- Seals the joint between a pneumatic gripper's body and its end flange, against 8 bar, oily air and coolant.
- Body side: a seat 1.55 mm deep, 241 mm across, with two round ears 29 mm across centred 37 mm either side of the y axis at y = 124. The bore's mouth inside it is 234 mm.
- Flange side: flat, with a 231.7 mm spigot standing in the bore. Metal meets metal when the screws are tight.
- A 6 mm air passage crosses the joint at the centre of each ear. The right one must stay sealed from the bore; the left one feeds an 8 mm channel in the flange that runs inward, parallel to y.
- 150 a year, plus spares for reseals.

The seat sets the squeezed height at 1.55 mm. A 2 mm sheet is therefore compressed by 22 %, enough to seal without depending on screw torque. NBR suits oil and coolant, and a flat shape can be cut straight from sheet.

The outline is 0.5 mm smaller than the seat all round, so it drops in, and the ears keep it from turning. The ring is only 3 mm wide, 234 to 240 mm. Between spigot and seat wall there is 4.65 mm, which gives the squeezed rubber somewhere to go.

Both passages get 18 mm eyes, much larger than the 6 mm holes, so that spreading rubber can't choke them. On the left an 11 mm notch joins the eye to the middle, over the air channel. On the right the eye stays closed, with the ring between it and the bore.

The ears are alike, so the gasket also drops in upside down. The notch then joins the right passage to the bore, air blows past from one side of the piston to the other, and the gripper can drop its load. Fit it with the notch over the flange's channel, and print that on the bag of each spare. After every fitting, in a new gripper as at a reseal, with the jaws empty and hands clear, put air on one port and leave the other open: once the piston has stopped, no air may blow out there.

The part in build123d (millimetres):

```python
"""Gasket. z = 0 lies on the flange, the body is above, and left is -x."""

from build123d import *

PORT_X = 37
PASSAGE_Y = 124
FEED_W = 8
FEED_END_Y = 90
GASKET_T = 2
GASKET_ID = 234
GASKET_OD = 240
GASKET_EAR_D = 28
GASKET_EYE_D, GASKET_NOTCH_W = 18, 11  # room for the rubber to spread without choking the passages
GASKET_BLEND_R = 6


def gasket_outline(room=0.0):
    """A disc with an ear round each air passage."""
    with BuildSketch() as outline:
        Circle(GASKET_OD / 2 + room)
        with Locations(*[(side * PORT_X, PASSAGE_Y) for side in (1, -1)]):
            Circle(GASKET_EAR_D / 2 + room)
        roots = outline.vertices().filter_by(lambda v: v.Y > PORT_X and abs(Vector(v).length - GASKET_OD / 2 - room) < 0.01)
        fillet(roots, GASKET_BLEND_R - room)
    return outline.sketch


def feed_outline(width=FEED_W):
    """The flange's channel, which runs inward from the left passage; a greater width gives the notch over it."""
    with BuildSketch() as outline:
        with Locations((-PORT_X, (PASSAGE_Y + FEED_END_Y) / 2)):
            SlotCenterToCenter(PASSAGE_Y - FEED_END_Y, width, rotation=90)
    return outline.sketch


def gasket_window():
    with BuildSketch() as outline:
        Circle(GASKET_ID / 2)
        add(feed_outline(GASKET_NOTCH_W))
        with Locations((-PORT_X, PASSAGE_Y)):
            Circle(GASKET_EYE_D / 2)
    return outline.sketch


with BuildPart() as gasket:
    with BuildSketch():
        add(gasket_outline())
        add(gasket_window(), mode=Mode.SUBTRACT)
        with Locations((PORT_X, PASSAGE_Y)):
            Circle(GASKET_EYE_D / 2, mode=Mode.SUBTRACT)
    extrude(amount=GASKET_T)

result = gasket.part
```
